This rod links a trailer's steering lever to the arm of one wheel fork. The lever sits on a frame that rises and sinks; the fork does not.

- Bought rod ends fit both ends: male M12 right-hand stud, tip 54 mm from the ball's centre, thread starting 21 mm from it. Each has a 6 mm lock nut.
- Distance between ball centres for straight wheels: 490 mm with the frame low, 493 mm with it fully raised, which is how the trailer travels. It must be adjustable over both.
- The rod tilts up to 7° as the frame lifts.
- Torque at the wheel's kingpin: 150 N m. The rod's lever there is 70 mm at full lock.
- A separate hexagon, 30 mm across flats with a 20.25 mm bore, is welded at mid-length for a spanner.
- Splashes from the floor. 160 a year.

150 N m on a 70 mm lever is 2.1 kN, in push or pull. The M12 studs decide the diameter more than that force does: a 20 mm bar leaves a 4 mm wall round the thread. Stress there is 2,140 N / 201 mm² = 11 MPa. Buckling over 493 mm would take about 67 kN. The bar also fits the hexagon's bore.

The length is 417 mm. With the balls 490 mm apart each stud is screwed in about 17 mm; at 493 mm it still holds 16 mm. The threads are 26 mm deep, so there is room to go shorter too. Both ends are right-hand, so length is set by taking a rod end off its ball bolt and turning it half a turn, 0.9 mm at a time.

Bright S355 bar is sawn to length and tapped at both ends. Nothing else is machined. After the hexagon is welded on, the rod is zinc-plated.

CAD program (build123d, mm):

```python
"""Track rod."""

import math
from build123d import *

TRACK = 1050
PITCH = {3: 0.5, 4: 0.7, 5: 0.8, 6: 1, 8: 1.25, 10: 1.5, 12: 1.75, 16: 2}
CROWN_Z = 452
CROWN_T = 12
ARM_Y = 104  # the steering arm
LEVER_Z, LEVER_T = 437, 15
TRACK_PIN_X = 36
TRACK_PIN_Y = 118
ROD_D = 20
BALL_W = 16
ROD_SET_BACK = 36
SHORT_SPACER = 12
LEVER_BALL = (TRACK_PIN_X, TRACK_PIN_Y, LEVER_Z + LEVER_T + SHORT_SPACER + BALL_W / 2)
FORK_BALL = (TRACK / 2, ARM_Y, CROWN_Z + CROWN_T + SHORT_SPACER + BALL_W / 2)


def holes(plane, points, d, depth=None):
    with Locations(*[plane.location * Pos(*p) for p in points]):
        Hole(d / 2, depth)


def blind_threads(plane, points, d, depth):
    """Tapped holes, drilled three pitches deeper than their thread."""
    holes(plane, points, d, depth)
    holes(plane, points, round(d - PITCH[d] + 0.01, 1), depth + 3 * PITCH[d])


a = LEVER_BALL
b = FORK_BALL

length = round(math.dist(a, b) - 2 * ROD_SET_BACK)
with BuildPart() as rod:
    Cylinder(ROD_D / 2, length, rotation=(0, 90, 0))
    for s in (-1, 1):
        blind_threads(Plane.YZ.offset(s * length / 2), [(0, 0)], 12, 26)

result = rod.part
```
